A toy robot's motor sits in the right half of its gearbox, and its right wheel turns on it. Positions are (back, up) from the 3 mm axle, x to the right of the split. The motor is at (-30.2, 9.85): 20 mm round with flats 15 mm apart, 25 mm long from x 0, tags at its far end. Two fixed 2 mm gear pins at (-12.5, 0) and (-20.2, 9.85) end at x 4.5; their gears start 1.0 and 2.8 mm left of the split. The axle's collar ends at x 4.0. A 7 mm crank journal turns at (0, 20), and a 2 mm roller pin at (-36, -10) ends at x 7; its roller, 8 mm round, reaches x 3.5 and the floor. Screws of 2.2 mm come from the left at (-27, -7.4), (-16.6, 22.2) and (12.6, 10). A pawl ring with a 5.9 mm hexagon hole, x 31.2 to 33.3, must be held against 190 mN m. The wheel's 5.7 mm bore spans x 33.5 to 36.8 and carries 17 N; a hub on the axle starts at x 37.1. The chassis wall at x 30 supports the part round the axle, and by a peg in a 3.1 mm hole at (-14, 15). Needed: 200,000 yearly, for damp rooms too.

This piece is housing, motor mount and wheel bearing at once. Glass-filled nylon suits all three: it is stiff, keeps its size in damp and runs against steel and acetal. Injection moulding forms the lot in one draw. For that, the skin of the motor's cradle starts right at the split, where its upper front corner stands 0.16 mm proud of the case. Started 2 mm further in, that corner would leave a ledge of 0.18 mm facing the split, which would catch in the mould.

The motor lies in a cradle that tapers from about 0.35 mm of clearance at the split to 0.1 mm at the far end. Its flats stop the can from turning. A 10.4 x 18.4 mm window in the end wall lets the tags out and still leaves a rim behind the can.

The gear pins stand in long bosses that cross the split and end 0.2 mm from the gears, so each pin is seated for about 5 to 7 mm. The seats are a slip fit, 2.04 mm at the floor and up to 2.18 mm at the mouth; the left half holds the pins' other ends. Another boss ends 0.2 mm from the axle's collar.

Outside, a sleeve round the axle steps down in the order the parts go on. It is oval to x 31.2, then a 5.8 mm hexagon for the pawl ring, then a 5.5 mm round stub to x 36.6 for the wheel. The stub ends 0.5 mm before the axle's hub, so that hub can't rub on it.

The model, in build123d:

```python
"""Gearbox right, in the robot's frame: the axle is at y 14, z 14, and the brief's x runs toward -x."""

from functools import cache
from math import acos, atan2, cos, degrees, dist, pi, radians, sin, tan
from build123d import *

LEFT = 1
RIGHT = -1
THIN_WALL = 1.3
DRAFT = 0.7
CORE_DRAFT = 0.55
PLAY = 0.2
PILOT_D = 1.8
BOSS_D = 4.4
SPIGOT = 0.8
PILOT_DEPTH = 8.5
BELLY_X = 30.6
CHASSIS_POST_Z = 29
MODULE = 0.5
MOTOR_TEETH, FIRST_TEETH, PINION_TEETH, WHEEL_TEETH = 8, 32, 10, 40
WHEEL_D = 28
WHEEL_W = 7
TRACK = 70
AXLE = (14, WHEEL_D / 2)
AXLE_D = 3
AXLE_LENGTH = 82
AXLE_COLLAR_X = (-4, -3)
AXLE_SLEEVE = (8, 6)
SLEEVE_KEY_AF = 5.8
STUB_D = 5.5
BEARING_X = 10.6
BEARING_PLAY = 0.1
END_GAP = 0.5
PIN_SEAT = 2.04
GEAR_PIN = 16
GEAR_PIN_X = -4.5
ROLLER_PIN = 14
ROLLER = (-22, 4)
ROLLER_W = 7
CASE_HALF, FIRST_GEAR_ANGLE, CASE_SCREWS = 10, 128, [(-13, 6.6), (-2.6, 36.2), (26.6, 24)]
FIRST_GEAR_X = (2.8, 5.3, 9.3)
SECOND_GEAR_X = (1, 6.2, 9.3)
AXLE_GEAR_X = (1.8, 5.6)
MOTOR_D = 20
MOTOR_FLATS = 15
MOTOR_LENGTH = 25
HOLD_BACK_X, WHEEL_WEB_X, RATCHET_X = (31.2, 33.3), (33.5, 35), (37.1, 39.5)
CRANK_JOURNAL_D = 7
CRANK_HUB_X = 7


def slope(angle):
    return tan(radians(angle))


def polar(radius, angle, centre=(0, 0)):
    return (centre[0] + radius * cos(radians(angle)), centre[1] + radius * sin(radians(angle)))


def bearing(a, b):
    return degrees(atan2(b[1] - a[1], b[0] - a[0]))


def box(x0, x1, y0, y1):
    return [(x0, y0), (x1, y0), (x1, y1), (x0, y1)]


def hexagon(flats, turn=0):
    return [polar(flats / 2 / cos(pi / 6), turn + 60 * k) for k in range(6)]


def shrunk(points, by):
    """The polygon with each side moved inward."""
    ring = list(zip(points[-1:] + points[:-1], points, points[1:] + points[:1]))
    way = 1 if sum(b[0] * c[1] - c[0] * b[1] for _, b, c in ring) > 0 else -1
    out = []
    for a, b, c in ring:
        before, turn = bearing(a, b), (bearing(b, c) - bearing(a, b) + 180) % 360 - 180
        out.append(polar(way * by / cos(radians(turn / 2)), before + turn / 2 + 90, b))
    return out


def between(first, second, plane, start, end):
    return Solid.make_loft([plane.offset(start) * first, plane.offset(end) * second], ruled=True)


def prism(points, plane, start, end, draft=0, inset=0):
    """A polygon on the plane, from start to end along its normal, narrowing by the draft."""
    first, second = (Wire.make_polygon(shrunk(points, inset + by)) for by in (0, abs(end - start) * slope(draft)))
    return between(first, second, plane, start, end)


def belt(circles, inset=0):
    """The outline that a belt takes round circles (x, y, r) listed anticlockwise."""
    rings = [((x, y), r - inset) for x, y, r in circles]
    pairs = list(zip(rings, rings[1:] + rings[:1]))
    leave = [bearing(a, b) - degrees(acos((ra - rb) / dist(a, b))) for (a, ra), (b, rb) in pairs]
    edges = []
    for k, ((a, ra), (b, rb)) in enumerate(pairs):
        wrap = (leave[k] - leave[k - 1]) % 360
        edges.append(Edge.make_three_point_arc(*(polar(ra, leave[k] - wrap * part, a) for part in (1, 0.5, 0))))
        edges.append(Edge.make_line(polar(ra, leave[k], a), polar(rb, leave[k], b)))
    return Wire(edges)


def plate(circles, plane, start, end, draft=0, inset=0):
    """A round-cornered prism, narrowing by the draft."""
    return between(belt(circles, inset), belt(circles, inset + abs(end - start) * slope(draft)), plane, start, end)


def rounded(length, width, radius, centre=(0, 0)):
    return [(centre[0] + x, centre[1] + y, radius) for x, y in box(radius - length / 2, length / 2 - radius, radius - width / 2, width / 2 - radius)]


def post(at, plane, start, end, d, draft=0):
    """A round post or hole at a point of the plane, d across at start and narrowing by the draft."""
    seat = Plane(plane.from_local_coords((*at, start)), x_dir=plane.x_dir, z_dir=plane.z_dir * (1 if end > start else -1))
    length = abs(end - start)
    return Solid.make_cone(d / 2, d / 2 - length * slope(draft), length, seat) if draft else Solid.make_cylinder(d / 2, length, seat)


def joined(*bodies):
    return Part() + list(bodies)


def common(body, *tools):
    """What the body shares with each of the tools, as a list of solids."""
    return [solid for tool in tools for solid in (body & tool).solids()]


def bosses(points, plane, way, inside):
    return common(inside, *(post(p, plane, -way * SPIGOT, way * 45, BOSS_D, -CORE_DRAFT) for p in points)) + [post(p, plane, -way * SPIGOT, 0, BOSS_D) for p in points]


def pilot(at, plane, mouth, end):
    return post(at, plane, mouth, end, PILOT_D, CORE_DRAFT)


def pilots(points, plane, way, depth=PILOT_DEPTH):
    return [pilot(p, plane, -way * (SPIGOT + 0.1), way * depth) for p in points]


def axle_sleeve(grow):
    """The oval section of the gearbox's sleeves round the axle."""
    length, height = AXLE_SLEEVE
    return [(AXLE[0] + way * (length - height) / 2, AXLE[1], height / 2 + grow) for way in (-1, 1)]


def centres(a, b):
    return MODULE * (a + b) / 2


CRANK = polar(centres(WHEEL_TEETH, WHEEL_TEETH), 90, AXLE)
SECOND = polar(centres(PINION_TEETH, WHEEL_TEETH), 180, AXLE)
FIRST = polar(centres(PINION_TEETH, WHEEL_TEETH), FIRST_GEAR_ANGLE, SECOND)
MOTOR = polar(centres(MOTOR_TEETH, FIRST_TEETH), 180, FIRST)
CASE_OUTLINE = [(*AXLE, 12.1), (*CASE_SCREWS[2], 4.8), (*CRANK, 12.6), (MOTOR[0] - 3.9, MOTOR[1] + 5.1, 5.5), (ROLLER[0], 5.5, 3.6)]
CASE_SIDE, WHEEL_X, AXLE_END = CASE_HALF + THIN_WALL, (TRACK - WHEEL_W) / 2, AXLE_LENGTH / 2


def disc(d, start, end, draft=0):
    return post((0, 0), Plane.XY, start, end, d, draft)


def can(start, end, grow=0, draft=0):
    """The motor's section, round with two flats, on the gearbox's side plane."""
    flats = box(MOTOR[0] - MOTOR_FLATS / 2, MOTOR[0] + MOTOR_FLATS / 2, 0, 50)
    return common(post(MOTOR, Plane.YZ, start, end, MOTOR_D + 2 * grow, draft), prism(flats, Plane.YZ, start, end, draft, -grow))[0]


@cache
def case_skin(side, inset=0):
    case = plate(CASE_OUTLINE, Plane.YZ, -side * bool(inset), side * (CASE_SIDE - inset), DRAFT, inset)
    # The cradle starts at the split, so that no ledge catches in the mould
    return case if side == LEFT else joined(case, can(0, -MOTOR_LENGTH - 0.1 - THIN_WALL + inset, 0.35 + THIN_WALL - inset, CORE_DRAFT))


def case_room(side):
    rooms = [case_skin(side, THIN_WALL), prism(box(-28, ROLLER[0] + 4.6, 0, 8.8), Plane.YZ, -side, side * (ROLLER_W / 2 + 0.3), DRAFT)]
    return rooms + [can(3, -MOTOR_LENGTH - 0.1, 0.37, CORE_DRAFT)] * (side == RIGHT)


def case_bores(side):
    """Bearings of the axle and of the crank, both in the wall; the seat of the roller's pin; the core of the post."""
    bores = [(AXLE, BEARING_X, AXLE_D + BEARING_PLAY), (CRANK, CASE_SIDE, CRANK_JOURNAL_D + PLAY), (ROLLER, ROLLER_PIN / 2 + 0.1, PIN_SEAT)]
    return [post(at, Plane.YZ, side * end, 0, d, -CORE_DRAFT) for at, end, d in bores] + [post((0, CHASSIS_POST_Z), Plane.YZ, side * 9.5, side * 22, 3.4, 3)]


def sleeve_bore(side):
    return post(AXLE, Plane.YZ, side * BEARING_X, side * AXLE_END, AXLE_D + BEARING_PLAY, -CORE_DRAFT)


def case_half(side):
    """What both halves share: the tray, and the bearings of crank, axle, gear pins and roller."""
    along = lambda at, start, end, d, draft=0: post(at, Plane.YZ, side * start, side * end, d, draft)
    thrust = {FIRST: FIRST_GEAR_X[2] + PLAY, SECOND: FIRST_GEAR_X[2] + PLAY} if side == LEFT else {FIRST: PLAY - FIRST_GEAR_X[0], SECOND: PLAY - SECOND_GEAR_X[0]}
    pin_end = GEAR_PIN_X + GEAR_PIN if side == LEFT else -GEAR_PIN_X
    sleeve_end, axle_stop = (WHEEL_X - END_GAP, AXLE_GEAR_X[1] + PLAY) if side == LEFT else (HOLD_BACK_X[0], PLAY - AXLE_COLLAR_X[0])
    with BuildPart() as half:
        add(case_skin(side))
        add(case_room(side), mode=Mode.SUBTRACT)
        add([along(CRANK, CASE_HALF + 0.5, CRANK_HUB_X + 1, CRANK_JOURNAL_D + 2.8, DRAFT), plate(axle_sleeve(0.2), Plane.YZ, side * (CASE_HALF + 0.5), side * sleeve_end, CORE_DRAFT),
             along((0, CHASSIS_POST_Z), CASE_HALF + 0.5, BELLY_X - THIN_WALL - 0.1, 6.4, 3), along((0, CHASSIS_POST_Z), 25, BELLY_X - 0.1, 3)])
        add(common(case_skin(side, THIN_WALL / 2), along(ROLLER, ROLLER_W / 2 + 0.3, CASE_SIDE, 5.2, -DRAFT)))
        add([along(at, end, CASE_HALF + 0.5, 4, -CORE_DRAFT) for at, end in thrust.items()])
        boss = along(AXLE, axle_stop, CASE_HALF + 0.5, 6, -CORE_DRAFT)  # the two bosses set the axle's end float; the left one makes room for the second gear
        add(common(boss, prism(box(AXLE[0], 30, 0, 30), Plane.YZ, 12, 0, CORE_DRAFT)) if side == LEFT else boss)
        if side == LEFT:
            add([along(at, CASE_HALF + 0.5, pin_end + 1.2, 4.4) for at in thrust])
        add([*case_bores(side), sleeve_bore(side), *(along(at, pin_end + 0.05, -5, PIN_SEAT, -CORE_DRAFT) for at in thrust)], mode=Mode.SUBTRACT)
    return half.part


@cache
def make_gearbox_right():
    with BuildPart() as case:
        add(case_half(RIGHT))
        add(bosses(CASE_SCREWS, Plane.YZ, -1, case_skin(RIGHT, THIN_WALL / 2)))
        add([on_axis(AXLE, 0, RIGHT) * part for part in (prism(hexagon(SLEEVE_KEY_AF), Plane.XY, HOLD_BACK_X[0], WHEEL_WEB_X[0] - 0.1, CORE_DRAFT), disc(STUB_D + 0.03, HOLD_BACK_X[1], RATCHET_X[0] - END_GAP, CORE_DRAFT))])
        add(sleeve_bore(RIGHT), mode=Mode.SUBTRACT)
        add([*pilots(CASE_SCREWS, Plane.YZ, -1), can(3, -MOTOR_LENGTH - 0.1, 0.37, CORE_DRAFT), plate(rounded(10.4, 18.4, 4, MOTOR), Plane.YZ, -MOTOR_LENGTH, -30, -DRAFT)], mode=Mode.SUBTRACT)
    return case.part


def on_axis(at, angle=0, side=LEFT, x=0):
    return Location(Plane.YZ) * Pos(*at, x) * Rot(0, 0, angle) * Rot(0 if side == LEFT else 180, 0, 0)


result = make_gearbox_right()
```
